- Keeps weld current out of the air cylinder that presses a copper contact shoe down.
- Below it: the shoe's flat, 120 mm wide, reaching 30 mm behind the force's axis and 53 mm in front.
- Above it: a steel flange 110 × 40 mm, centred on the axis.
- Two M8 screws pass through all three, 38 mm either side of the axis. They are sleeved inside the steel flange.
- Pressure: 3.2 kN at every weld, one every 2 s.
- Voltage: below 10 V DC. Copper dust and water drops may settle on the edges.
- 12 a year.

Under 10 V almost any sheet insulates; what matters is that it does not creep or crack under repeated load. Phenolic laminate is hard and flat. The flange covers about 4,000 mm² after its corners and holes, so the cylinder adds only 3,200 / 4,000 = 0.8 MPa. The screws press harder: fully tightened, an M8 of class 8.8 pulls about 16 kN, so the two give 32,000 / 4,000 = 8 MPa on average, and a few times that close round them. The laminate stands over 100 MPa across its face, so it holds.

The sheet is 120 × 60 × 3 mm. It stands out 5 mm beyond the flange's ends and 10 mm beyond its long sides, so dust or a drop on the edge does not easily bridge steel and copper. It stays on the flat part of the shoe.

Two 9 mm holes clear the M8 screws. They are smaller than a sleeve, so the sheet also closes off the sleeves' lower ends. It is sawn from strip and drilled in a jig, with no other features, and is cheap to replace.

The part in CadQuery (millimetres):

```python
"""Shoe insulator."""

import cadquery as cq

CLEARANCE = {3: 3.4, 4: 4.5, 5: 5.5, 6: 6.6, 8: 9, 10: 11, 12: 13.5}
RETURN_W = 120
SHOE_INSULATOR = (RETURN_W, 60, 3)
CONTACT_PADS = [(-38, 0), (38, 0)]

result = (
    cq.Workplane("XY")
    .box(*SHOE_INSULATOR, centered=(True, True, False))
    .faces(">Z")
    .workplane(origin=(0, 0, 0))
    .pushPoints(CONTACT_PADS)
    .hole(CLEARANCE[8])
)
```
